This shell holds the stator, rear bearing and brake of a robot joint's motor. 320 are needed a year.

- Datum: its front clamping face and the shaft's axis. Depths run backward.
- In front: a 70 mm centring disc, 1.5 mm high, and eight M4 screws on an 84 mm circle, with the brake magnet midway between two of them.
- Stator: 70 mm across, from 7.5 to 25.5 mm deep; its windings, 66 mm across, end at 30.5 mm.
- Rear bearing: 25 × 32 × 4 mm from 31.5 mm, then a spring washer needing 1 mm.
- A brake wheel, 35 mm across, spins from 38 mm.
- Brake magnet: 13 mm long, 14 wide and 11 high, centred 25 mm from the axis at 39.5 mm depth. Two M2.5 screws at 20.5 mm out, 9.5 mm to each side. A key reaches its bolt from outside.
- Board support: three M2.5 screws on a 44 mm circle, 60° from the magnet, then every 120°.
- Motor leads leave rearward, through a notch in the board support, 30 mm from the axis and 140° from the magnet, clockwise seen from behind.
- The brake pushes sideways with 120 N.
- Everything passes a 94 mm bore.

The stator and rear bearing must run true to the front disc, so the shell is turned from 6061 bar. It is then drilled and slotted. Aluminium also carries heat away from the stator.

The flange is 92 mm across and 6 mm thick, and passes the 94 mm bore. Behind it the body is 76 mm, with a 3 mm wall round the 70.06 mm stator bore. The stator is bonded against a 1 mm ledge. The back is 6 mm thick and ends at 37.5 mm, just ahead of the brake wheel. Its 32.02 mm seat is 5 mm deep, for bearing and washer, over a 1 mm lip.

The magnet reaches forward to 34 mm, so it needs a slot 3.5 mm deep. This leaves 2.5 mm of back. At 14.2 mm wide, the slot's sides take the brake's 120 N instead of the small screws. It runs out through the rim, which gives the key its way in. A 5 mm hole passes the leads.

The part in build123d (millimetres):

```python
"""Large motor housing. Its front clamping face lies at z = -4, depths run towards -z, and the brake magnet lies on +x."""

import math
from collections import namedtuple
from dataclasses import dataclass
from build123d import *

ARM_R = 54
LEAD_IN, EDGE = 0.5, 0.3
BOND = 0.06
REAMED_OFF = 0.25
REAMER_ROOM = 1.5
ROLLER_W, ROLLER_RING = 8, 8  # crossed roller bearing: width, and height of both rings
REAR_OD = 32
REAR_LIP = 28
REAR_LIP_T = 1
TUBE_NOSE = 8
INNER_RETAINER_T = 4
FLANGE_RISE = 4
SENSOR_HUB_T = 5
CUP_SEAT = 2
SENSOR_SEAT = 2.5
CENTRED = 0.02
CUP_LENGTH = 26
REGISTER = 2
PLATE_T, PLATE_BOSS, MOTOR_FLANGE_T, MOTOR_WALL, MOTOR_BACK_T = 4, 7, 6, 3, 6
BOARD_T = 1.6
BOARD_PCD = 44
CARRIER_H = 8
BOARD_SCREWS = (60, 180, 300)
SCALE_T = 1.5
SCALE_HUB = (20, 4)
READER_H = 0.9
READER_GAP = 0.4
SCALE_RISE = READER_H + READER_GAP
TUBE_PROUD = SCALE_RISE + SCALE_T + SCALE_HUB[1]  # over the board
SOLENOID, SOLENOID_AT, SOLENOID_R, SOLENOID_PLAY = (13, 14, 11), 25, 2.5, 0.1
SOLENOID_EAR = (20.5, 9.5)
BOLT_DROP = 2
BRAKE_SLOT = SOLENOID[2] / 2 - BOLT_DROP  # the solenoid lies so deep in the motor housing, in a slot that also leads the unlock key to the bolt
LEAD_HOLE, LEAD_ANGLE, SIDE_LEAD_ANGLE, SIDE_LEAD_Z = 5, 140, 102, 9  # a large motor's leads leave through its back; a small one's through its side, away from the star wheel


@dataclass(frozen=True)
class Cartridge:
    """One size of joint. z = 0 is the seam between two links, and the output faces +z."""
    frame: str  # names the pieces that meet the links
    size: int  # of the gear; names the other pieces
    link_r: float
    spigot: float
    depth: float  # of the spigot in each link, from the seam
    radial: float  # thread of the screws through the links
    radial_z: float
    angles: tuple
    windows: tuple  # of the torque sensor: count, diameter, radius
    face: float  # front of the output bearing
    roller_bore: float
    counts: tuple  # screws in the retainer, through the gear and through the hub
    pitch_d: float
    gear_od: float
    gear_w: float
    gear_pcd: float
    gear_screw: tuple
    boss: float
    hub_pcd: float
    hub_screw: float
    stator: tuple  # diameter, stack, end winding, bore
    rotor_bore: float
    ratio: int
    rating: tuple  # rated and peak N m, degrees a second

    roller_od = property(lambda c: c.roller_bore + 2 * ROLLER_RING)
    register = property(lambda c: c.roller_od - 6)
    cup_top = property(lambda c: c.face - ROLLER_W - INNER_RETAINER_T + CUP_SEAT)
    gear_top = property(lambda c: c.cup_top - CUP_LENGTH)
    plate_top = property(lambda c: c.gear_top - c.gear_w - REGISTER)
    rotor_top = property(lambda c: c.plate_top - PLATE_BOSS - c.stator[2] / 2)
    rotor_end = property(lambda c: c.rotor_top - c.stator[1] - 4)
    back = property(lambda c: c.rotor_end - 4 - MOTOR_BACK_T)
    sensor_z = property(lambda c: c.face + FLANGE_RISE)
    hub_top = property(lambda c: c.sensor_z + SENSOR_SEAT + SENSOR_HUB_T)
    retainer_pilot = property(lambda c: c.roller_bore - 8)
    shim = property(lambda c: (c.retainer_pilot, c.roller_bore + 5))
    shaft_end = property(lambda c: c.back - CARRIER_H + SCALE_RISE + SCALE_T)
    tube_end = property(lambda c: c.back - CARRIER_H - BOARD_T - TUBE_PROUD)
    tube_top = property(lambda c: c.hub_top + TUBE_NOSE)
    pin = property(lambda c: c.gear_screw[0])
    winding_r = property(lambda c: c.stator[0] / 2 - 5)


LARGE = Cartridge(frame="large", size=25, link_r=ARM_R, spigot=98, depth=26, radial=5, radial_z=20, angles=(45, 135, 225, 315), windows=(8, 21, 32), face=10,
                  roller_bore=60, counts=(12, 8, 8), pitch_d=63.5, gear_od=92, gear_w=10, gear_pcd=84, gear_screw=(4, 30), boss=40, hub_pcd=30, hub_screw=6,
                  stator=(70, 18, 5, 51), rotor_bore=40, ratio=100, rating=(87, 110, 150))  # the board limits the motor to 10.5 A
PITCH = {2.5: 0.45, 3: 0.5, 4: 0.7, 5: 0.8, 6: 1, 8: 1.25, 12: 1.75, 16: 1.5, 20: 1.5, 22: 1.5}
CLEAR = {2.5: 2.9, 3: 3.4, 4: 4.5, 5: 5.5, 6: 6.6, 8: 9, 12: 13}
SUNK_HEAD = 2.24
Drilling = namedtuple("Drilling", "at along d depth kind sink", defaults=("drill", 0))  # kind: drill, ream, matched (reamed together with its mates), pin (reamed blind), tap, blind (tapped) or flat (counterbore)
UP, DOWN = (0, 0, 1), (0, 0, -1)


def polar(r, angle, z=0):
    return Vector(r * math.cos(math.radians(angle)), r * math.sin(math.radians(angle)), z)


def circle_of(pcd, count, z=0, start=0):
    return [polar(pcd / 2, start + 360 * k / count, z) for k in range(count)]


def drilled(points, along, d, depth, kind="drill", sink=0):
    return [Drilling(Vector(p), Vector(along), d, depth, kind, sink) for p in points]


def cleared(points, along, thread, depth, sunk=False):
    return drilled(points, along, CLEAR[thread], depth, sink=SUNK_HEAD * thread * sunk)


def outline(points, plane=Plane.XY):
    return Face(Wire.make_polygon([plane.from_local_coords(tuple(p)) for p in points]))


def cutters(holes):
    """What drill, tap and countersink take out."""
    out = []
    for h in holes:
        r, over = h.d / 2, 1
        side = [(h.sink / 2 + over, -over), (r, h.sink / 2 - r)] if h.sink else [(r, -over)]
        if h.kind in ("blind", "pin"):
            core, deep = ((h.d - PITCH[h.d]) / 2, h.depth + 3 * PITCH[h.d]) if h.kind == "blind" else ((h.d - REAMED_OFF) / 2, h.depth + REAMER_ROOM)
            side += [(r, h.depth), (core, h.depth), (core, deep), (0, deep + 0.6 * core)]
        else:
            side += [(r, h.depth), (0, h.depth)]
        out.append(Plane(h.at, z_dir=h.along).location * Solid.revolve(outline([(0, -over), *side], Plane.XZ), 360, Axis.Z))
    return out


def stepped(top, steps, inside=False):
    """One side of a turned piece, (r, z) from the top down, from steps of (diameter, where it ends). Every outer corner has a lead-in."""
    points, z = [], top
    for d, end in steps:
        points, z = points + [(d / 2, z), (d / 2, end)], end
    out, sign = [], -1 if inside else 1
    for k, (r, z) in enumerate(points):
        beside = k + (1 if k % 2 else -1)
        drop = sign * (r - points[beside][0]) if 0 <= beside < len(points) else 1
        size = LEAD_IN if r > 15 else EDGE
        pair = [(r - sign * size, z), (r, z + (size if k % 2 else -size))]
        out += pair[::-1 if k % 2 else 1] if drop > size else [(r, z)]
    return out


def turned(top, outer, inner):
    return stepped(top, outer), stepped(top, inner, inside=True)


def half_section(profile):
    return outline(profile[0] + profile[1][::-1], Plane.XZ)


def gear_points(c, z):
    return circle_of(c.gear_pcd, c.counts[1], z, 180 / c.counts[1])


def motor_housing_profile(c):
    """Its outer and inner side; z = 0 lies PLATE_T ahead of the front clamping face."""
    back, seat = c.back - c.plate_top, c.rotor_end + 2 - c.plate_top
    return turned(-PLATE_T, [(c.gear_od, -PLATE_T - MOTOR_FLANGE_T), (c.stator[0] + 2 * MOTOR_WALL, back)],
                  [(c.stator[0] + BOND, seat), (c.stator[0] - 2, back + MOTOR_BACK_T), (REAR_OD + CENTRED, back + REAR_LIP_T), (REAR_LIP, back)])


def board_points(z):
    return [polar(BOARD_PCD / 2, a, z) for a in BOARD_SCREWS]


def solenoid_points(z):
    return [Vector(SOLENOID_EAR[0], s * SOLENOID_EAR[1], z) for s in (-1, 1)]


def motor_housing_holes(c):
    back = c.back - c.plate_top
    if c is LARGE:
        leads = drilled([polar(c.winding_r, LEAD_ANGLE, back)], UP, LEAD_HOLE, MOTOR_BACK_T)
    else:
        leads = drilled([polar(c.stator[0] / 2 + MOTOR_WALL, SIDE_LEAD_ANGLE, back + SIDE_LEAD_Z)], polar(-1, SIDE_LEAD_ANGLE), LEAD_HOLE, 2 * MOTOR_WALL, sink=LEAD_HOLE + 2)
    return cleared(gear_points(c, -PLATE_T), DOWN, c.gear_screw[0], MOTOR_FLANGE_T) + drilled(board_points(back) + solenoid_points(back), UP, 2.5, MOTOR_BACK_T, "tap") + leads


def brake_slot(c):
    """Its plan, from the solenoid's nose out past the housing's rim."""
    with BuildSketch() as slot:
        with Locations((SOLENOID_AT - SOLENOID[0] / 2 - SOLENOID_PLAY, 0)):
            RectangleRounded(c.gear_od / 3, SOLENOID[1] + 2 * SOLENOID_PLAY, SOLENOID_R, align=(Align.MIN, Align.CENTER))
    return slot.sketch


c = LARGE

with BuildPart() as housing:
    revolve(half_section(motor_housing_profile(c)))
    extrude(Pos(0, 0, c.back - c.plate_top) * brake_slot(c), BRAKE_SLOT, mode=Mode.SUBTRACT)
    add(cutters(motor_housing_holes(c)), mode=Mode.SUBTRACT)

result = housing.part
```
